Close the left flank of a benchtop instrument's outer shell, and let out part of the air that a fan of 57 mm bore blows in. In y from mid-depth and z from the bench, it joins a front band at y = −112 (z = 20 to 67), a screen panel along the line from (−63, 406) to (12, 536), and a roof that falls from there at 30° to (140, 462), where it turns down the back with R100. A separate inner liner shows beside it: its edge runs at z = 68, up y = 33 and then forward at 30° to (−63.5, 405), with M2.5 nuts behind this part at (5.5, 62) and (38, 40); 200 a year, wiped wet.

All the joints lie in one plane, so the part stays a flat blank: 1.5 mm steel, laser-cut, then welded and powder-coated with the shell. No fold means that the laser alone sets every joint line.

The edge beside the liner keeps 1 mm away from it all along, which leaves room for two weldments and their paint. It turns the two inner corners with R30 and R60. The screw holes are 3.3 mm for M2.5, so the liner can pull the side into line before the screws are tightened.

Air leaves through 48 slots, 11 x 2.6 mm, in a column along the rear edge. Together they open 48 x 27 = 1,300 mm², half of the fan's 2,550 mm². The slots are slanted and stand 7.1 mm apart.

Exposed edges are broken by 0.3 mm for the hand. Edges that are butt-welded stay square.

The part in FreeCAD (millimetres):

```python
"""Left side, drawn flat: x runs to the rear from mid-depth, y up from the bench, and the outer face lies on z = 0."""

import math
import FreeCAD as App
import Part
from FreeCAD import Vector

WIDE_CLEAR = {2.5: 3.3, 4: 5.5}  # where a weldment is screwed on
DEPTH, HEIGHT = 280, 550
SHEET = 1.5
EDGE_BREAK = 0.3  # the housing's blanks are too large to tumble, and are brushed after the laser; drawn where a hand meets them
SEAM = 1  # between the white shell and the blue liner: room for two weldments and their powder
CORNER_R = 28
LEAN = 30  # screen face, roof, seam and soffit
SIN, COS, TAN = math.sin(math.radians(LEAN)), math.cos(math.radians(LEAN)), math.tan(math.radians(LEAN))
FRONT_Y = -DEPTH / 2
BACK_Y = DEPTH / 2
FOOT_H = 20
BAND_Z = 67
CHEEK_Y = 34
SEAM_LOW_R = 30
SEAM_HIGH_R = 60
ROOF_R = 100
BROW_Y = -93
CREASE_Z = 410
CAP_W = 10.5 + SEAM
FACE_L = (HEIGHT - CREASE_Z) / COS
KNEE_Z = HEIGHT - (BACK_Y - BROW_Y - FACE_L * SIN) * TAN
VENTS, VENT_PITCH, VENT_L, VENT_W, VENT_ANGLE, VENT_Y, VENT_TOP_Z = 48, 7.1, 11, 2.6, -50, 134.5, 401.5
SIDE_SCREWS = [(5.5, 62), (38, 40)]  # y, z


def outline(points):
    """A polygon; a third number rounds that corner."""
    corners = [Vector(p[0], p[1], 0) for p in points]
    ends = []  # where the straight edges meet each corner or its arc
    arcs = []
    for i, p in enumerate(points):
        corner = corners[i]
        if len(p) > 2 and p[2]:
            back = (corners[i - 1] - corner).normalize()
            ahead = (corners[(i + 1) % len(corners)] - corner).normalize()
            half = back.getAngle(ahead) / 2
            start = corner + back * (p[2] / math.tan(half))
            end = corner + ahead * (p[2] / math.tan(half))
            middle = corner + (back + ahead).normalize() * (p[2] / math.sin(half) - p[2])
            ends.append((start, end))
            arcs.append(Part.Arc(start, middle, end).toShape())
        else:
            ends.append((corner, corner))
            arcs.append(None)
    edges = []
    for i, arc in enumerate(arcs):
        if arc:
            edges.append(arc)
        edges.append(Part.LineSegment(ends[i][1], ends[(i + 1) % len(ends)][0]).toShape())
    return Part.Face(Part.Wire(edges))


def slot(length, width):
    """A slot along x, centred on the origin."""
    r = width / 2
    h = length / 2 - r
    return Part.Face(Part.Wire([
        Part.LineSegment(Vector(-h, -r, 0), Vector(h, -r, 0)).toShape(),
        Part.Arc(Vector(h, -r, 0), Vector(h + r, 0, 0), Vector(h, r, 0)).toShape(),
        Part.LineSegment(Vector(h, r, 0), Vector(-h, r, 0)).toShape(),
        Part.Arc(Vector(-h, r, 0), Vector(-h - r, 0, 0), Vector(-h, -r, 0)).toShape(),
    ]))


def on_face(up, behind=0):
    """y and z of a point that lies so far up the screen face from the crease, and so far behind it."""
    return BROW_Y + up * SIN + behind * COS, CREASE_Z + up * COS - behind * SIN


def slot_edges(face):
    """The edges of its slots; seats for screws and nuts stay square."""
    return [edge for wire in face.Wires if not wire.isSame(face.OuterWire) for edge in wire.Edges if not edge.isClosed()]


def break_edges(shape, edges, size, butt_welds):
    """Edges that lie in the plane of a butt weld, given by a point and its normal, stay square."""
    return shape.makeChamfer(size, [edge for edge in edges if all(abs((edge.CenterOfMass - point).dot(normal)) > size
                                                                  for point, normal in butt_welds)])


seam = on_face(CAP_W, CORNER_R)
side = outline([(FRONT_Y + CORNER_R, FOOT_H), (BACK_Y, FOOT_H), (BACK_Y, KNEE_Z, ROOF_R), on_face(FACE_L, CORNER_R), seam,
                (CHEEK_Y, seam[1] - (CHEEK_Y - seam[0]) * TAN, SEAM_HIGH_R), (CHEEK_Y, BAND_Z, SEAM_LOW_R),
                (FRONT_Y + CORNER_R, BAND_Z)]).extrude(Vector(0, 0, SHEET))

vent = slot(VENT_L, VENT_W).extrude(Vector(0, 0, SHEET)).rotated(Vector(0, 0, 0), Vector(0, 0, 1), VENT_ANGLE)
holes = [vent.translated(Vector(VENT_Y, VENT_TOP_Z - k * VENT_PITCH, 0)) for k in range(VENTS)]
holes += [Part.makeCylinder(WIDE_CLEAR[2.5] / 2, SHEET, Vector(y, z, 0)) for y, z in SIDE_SCREWS]
side = side.cut(holes)

skins = sorted([face for face in side.Faces if face.BoundBox.ZLength < SHEET / 2], key=lambda face: face.CenterOfMass.z)
border = [edge for face in skins for edge in face.OuterWire.Edges]
side = break_edges(side, border + slot_edges(skins[0]), EDGE_BREAK,
                   [(Vector(FRONT_Y + CORNER_R, 0, 0), Vector(1, 0, 0)), (Vector(seam[0], seam[1], 0), Vector(COS, -SIN, 0))])

result = side
Part.show(result)
```
